Four of these stand between an exercise bench and the floor, one on each end of two round steel bars. The bars are tubes, 45 mm in diameter with a 1 mm wall and sawn square, and their last 40 mm are free of other parts. The caps must keep steel off the floor, cover the cut edge, and stay on without glue or screws when the bench is dragged.

One cap may carry 780 N in the worst test. Floors are wood, tile or carpet, and sweat drips on them. With four to a bench, that makes 120,000 a year.

The cap has to hold by itself and be kind to floors, so it is a soft moulded cup in TPE. Its bore is 44.4 mm and stretches over the 45 mm bar. The bar's end seats against a 3.5 mm end wall.

Outside it is 54 mm in diameter at the rim and 30 mm long, which puts 4.8 mm of rubber round the bore there. Eighteen shallow grooves, 1 mm deep, run along it.

Injection moulding suits this number. The outside tapers by 1° towards the closed end, and the grooves widen at the same angle, so the cap leaves the mould in one straight pull and the grooves keep their depth. The closed end has a 2 mm rounded edge.

The model, in CadQuery:

```python
"""Foot cap. The tube's end seats on z = 0."""

import math
import cadquery as cq

CAP_D, CAP_L, CAP_EDGE, CAP_GROOVES, CAP_GROOVE = 54, 30, 2, 18, 2
CAP_END, CAP_BORE, DRAFT = 3.5, 44.4, 1  # the soft cap stretches over the bar


def cored(d, length):
    """A drafted hole that widens along z."""
    return cq.Solid.makeCone(d / 2, d / 2 + length * math.tan(math.radians(DRAFT)), length)


cap = (
    cq.Workplane("XY", origin=(0, 0, CAP_END - CAP_L))
    .circle(CAP_D / 2)
    .extrude(CAP_L, taper=DRAFT)
    .faces(">Z")
    .edges()
    .fillet(CAP_EDGE)
)
groove = cored(CAP_GROOVE, CAP_L)
grooves = (
    cq.Workplane("XY", origin=(0, 0, CAP_END - CAP_L))
    .polarArray(CAP_D / 2, 0, 360, CAP_GROOVES)
    .eachpoint(lambda loc: groove.moved(loc), True)
)
bore = cq.Workplane("XY").circle(CAP_BORE / 2).extrude(-CAP_L)

result = cap.cut(grooves).cut(bore)
```
